An arm carries one motor of a racing quadcopter, 110 mm from the craft's centre, and is the piece expected to break in a crash, so it must be a cheap spare. Take the motor's axis as datum. Two M3 screws hold the root at 75 and 88.4 mm toward the centre, between plates that end at 67.5 mm. The motor's foot takes four M3 screws from below, in two crossing pairs at 45° to the arm, one pair 16 mm apart and the other 19 mm, and needs a free 7.5 mm circle under its shaft. The motor lifts with 10 N. Four arms meet at right angles, and a 20 mm strap must pass between their roots, parallel to either centre line of the craft. We need 8,000 a year.

Routing from 4 mm phenolic sheet gives a spare with no second operation. The arm is 11 mm wide, and its weakest section is at the outer root screw, where the 3.2 mm hole leaves 7.8 mm. There 10 N on a 75 mm lever makes 36 MPa, against roughly 100 MPa for the sheet. A 3 mm sheet would see 64 MPa, too close once landings are added.

The root ends in a right angle, square to the craft, and so leaves 21 mm for the strap. The pad widens to 26.7 mm round the motor. Four slots, each 1.5 mm longer than a round hole, take both screw spacings and keep 2.6 mm of sheet to the shaft's hole. A three-cornered eye lightens the pad's point. A hard knock still breaks the arm, as intended.

CAD program (FreeCAD, mm):

```python
"""Arm. Along X, with the motor's axis at the origin."""

import math
import FreeCAD as App
import Part
from FreeCAD import Vector

MOTOR_RADIUS = 110
ARM_T = 4
ARM_W = 11
M3_CLEAR = 3.2
STACK = 30.5  # standard 30.5 x 30.5 board pattern
POST = STACK / 2
STACK_RADIUS = POST * math.sqrt(2)
CLAMP_RADIUS = 35  # outer arm screw
FOOT_SHORT, FOOT_LONG = 16, 19  # standard 16 x 19 motor foot
SHAFT_RELIEF = 7.5
STRAP_GAP = 21  # between the arms' roots, for a 20 mm battery strap either way
PAD = [(-15, ARM_W / 2, 12), (-6, 13.8, 1.5), (-2.6, 10.4, 2), (2.6, 10.4, 2), (6, 13.8, 1.5)]
PAD_POINT = (25, 0, 2)
PAD_EYE = [(10.3, -3.6, 1.5), (17.5, 0, 1.5), (10.3, 3.6, 1.5)]
UP = Vector(0, 0, 1)


def rounded(corners):
    """A flat outline through (x, y, radius) corners."""
    points = [Vector(x, y, 0) for x, y, _ in corners]
    arcs = []
    for i, (x, y, radius) in enumerate(corners):
        point = points[i]
        back = (points[i - 1] - point).normalize()
        ahead = (points[(i + 1) % len(points)] - point).normalize()
        half = back.getAngle(ahead) / 2
        reach = radius / math.tan(half)
        middle = point + (back + ahead).normalize() * (radius / math.sin(half) - radius)
        arcs.append((point + back * reach, middle, point + ahead * reach))
    edges = []
    for i, arc in enumerate(arcs):
        edges.append(Part.LineSegment(arcs[i - 1][2], arc[0]).toShape())
        edges.append(Part.Arc(*arc).toShape())
    return Part.Face(Part.Wire(edges))


def hole(x, diameter):
    return Part.makeCylinder(diameter / 2, ARM_T, Vector(x, 0, 0))


def slot(start, end, width):
    """A slot along X between two centres."""
    r = width / 2
    edges = [
        Part.LineSegment(Vector(start, -r, 0), Vector(end, -r, 0)).toShape(),
        Part.Arc(Vector(end, -r, 0), Vector(end + r, 0, 0), Vector(end, r, 0)).toShape(),
        Part.LineSegment(Vector(end, r, 0), Vector(start, r, 0)).toShape(),
        Part.Arc(Vector(start, r, 0), Vector(start - r, 0, 0), Vector(start, -r, 0)).toShape(),
    ]
    return Part.Face(Part.Wire(edges)).extrude(UP * ARM_T)


root = STACK_RADIUS - MOTOR_RADIUS
heel = STRAP_GAP / math.sqrt(2) - MOTOR_RADIUS  # the root ends in a right angle, square to the craft
side = [(heel + ARM_W / 2, ARM_W / 2, 4), *PAD]
outline = rounded([(heel, 0, 3)] + [(x, -y, r) for x, y, r in side] + [PAD_POINT] + side[::-1])
arm = outline.extrude(UP * ARM_T)

cuts = [rounded(PAD_EYE).extrude(UP * ARM_T), hole(0, SHAFT_RELIEF)]
foot_slot = slot(FOOT_SHORT / 2, FOOT_LONG / 2, M3_CLEAR)
for angle in (45, 135, 225, 315):
    cuts.append(foot_slot.rotated(Vector(0, 0, 0), UP, angle))
for x in (root, CLAMP_RADIUS - MOTOR_RADIUS):
    cuts.append(hole(x, M3_CLEAR))

result = arm.cut(cuts)
Part.show(result)
```
